Brushes, rags and spray cans are kept on a shelf between the legs of a parts washer. The same shelf ties the four legs together.

- The legs are upright angles at the corners of a 672 x 440 mm stand. They are 1.2 mm thick, which leaves 669.6 x 437.6 mm between their inner faces. Their inner corner radius is 3 mm.
- Each leg has one 7.5 mm hole per face for an M6 screw, 39 mm from the stand's outer corner and 246 mm above the floor.
- The shelf's top edge is 261 mm above the floor.
- Stored load: 15 kg, set down hard, taken as 200 N spread over the shelf.
- Wet brushes drip oily cleaner, which should stay on the shelf.
- Yearly need: 20,000.

The shelf has to carry 200 N and hold four legs square. I draw it as a shallow pan, used upside down, from 1 mm DC01. Drawing closes the corners without welding, and the 27 mm flanges stiffen all four edges.

Spread over the whole shelf, 200 N is 683 Pa. By the flat-plate formula the stress is 0.5 x 683 x (437.6 / 1)² = 65 MPa, low for this steel. A 15 kg load on one spot is still to be tested.

The flanges fill the 669.6 x 437.6 mm between the legs. Their 12 mm corners clear the legs' 3 mm inner radius, so they lie flat against both faces. Eight 7.5 mm holes, 15 mm below the top, take the M6 screws.

The middle, 598 x 366 mm, is sunk 3 mm and has no holes. It can hold about 0.65 L of drips. The shelf is powder coated.

The model, in build123d:

```python
"""Lower shelf."""

from build123d import *

STAND_L = 672
STAND_W = 440
LEG_T = 1.2
BOLT_ROWS = (20, 58)
BOLT_HOLE = 7.5
SHELF_ROW, SHELF_BOLT_Z = sum(BOLT_ROWS) / 2, 246
SHELF_L, SHELF_W, SHELF_T, SHELF_H, SHELF_Z = STAND_L - 2 * LEG_T, STAND_W - 2 * LEG_T, 1, 27, 261
SHELF_BORDER, SHELF_SINK, SHELF_R, SHELF_BOLT_DROP = 36, 3, 12, SHELF_Z - SHELF_BOLT_Z
SHELF_WALL = [(-6, SHELF_T / 2), (-SHELF_T / 2, SHELF_T / 2, 3), (-SHELF_T / 2, SHELF_H)]


def bent(middle, t):
    """The section of a sheet whose middle line runs through (x, y, inside radius)."""
    with BuildSketch() as section:
        with BuildLine():
            FilletPolyline([p[:2] for p in middle], radius=[p[2] + t / 2 for p in middle[1:-1]])
        trace(line_width=t)
    return section.sketch


def drawn(length, width, radius, wall, t):
    """A drawn pan. The wall's middle line is given as (outward from the plan, height, inside radius)."""
    inset, level = wall[0]
    with BuildSketch() as plan:
        RectangleRounded(length, width, radius)
    with BuildPart() as pan:
        with BuildSketch(Plane.XZ.shift_origin((length / 2, 0, 0))):
            add(bent(wall, t))
        sweep(path=plan.wire())
        with BuildSketch(Plane.XY.offset(level)):
            RectangleRounded(length + 2 * inset, width + 2 * inset, radius + inset)
        extrude(amount=t / 2, both=True)
    return pan.part


def emboss(length, width, radius, height):
    """A raised form with 45 degree walls, by the sizes of its top."""
    with BuildPart() as form:
        with BuildSketch():
            RectangleRounded(length + 2 * height, width + 2 * height, radius + height)
        extrude(amount=height, taper=45)
    return form.part


def shelf_shell(wall):
    """The lower shelf, face down."""
    with BuildPart() as shell:
        add(drawn(SHELF_L, SHELF_W, SHELF_R, wall, SHELF_T))
        panel = emboss(SHELF_L - 2 * SHELF_BORDER, SHELF_W - 2 * SHELF_BORDER, SHELF_R, SHELF_SINK)
        add(Pos(Z=SHELF_T) * panel)
        add(panel, mode=Mode.SUBTRACT)
    return shell.part


with BuildPart() as shelf:
    add(shelf_shell(SHELF_WALL))
    for plane, span in ((Plane.XZ, STAND_L), (Plane.YZ, STAND_W)):
        with Locations(plane * Pos(0, SHELF_BOLT_DROP)), GridLocations(span - 2 * SHELF_ROW, 0, 2, 1):
            Hole(BOLT_HOLE / 2)

result = shelf.part
```
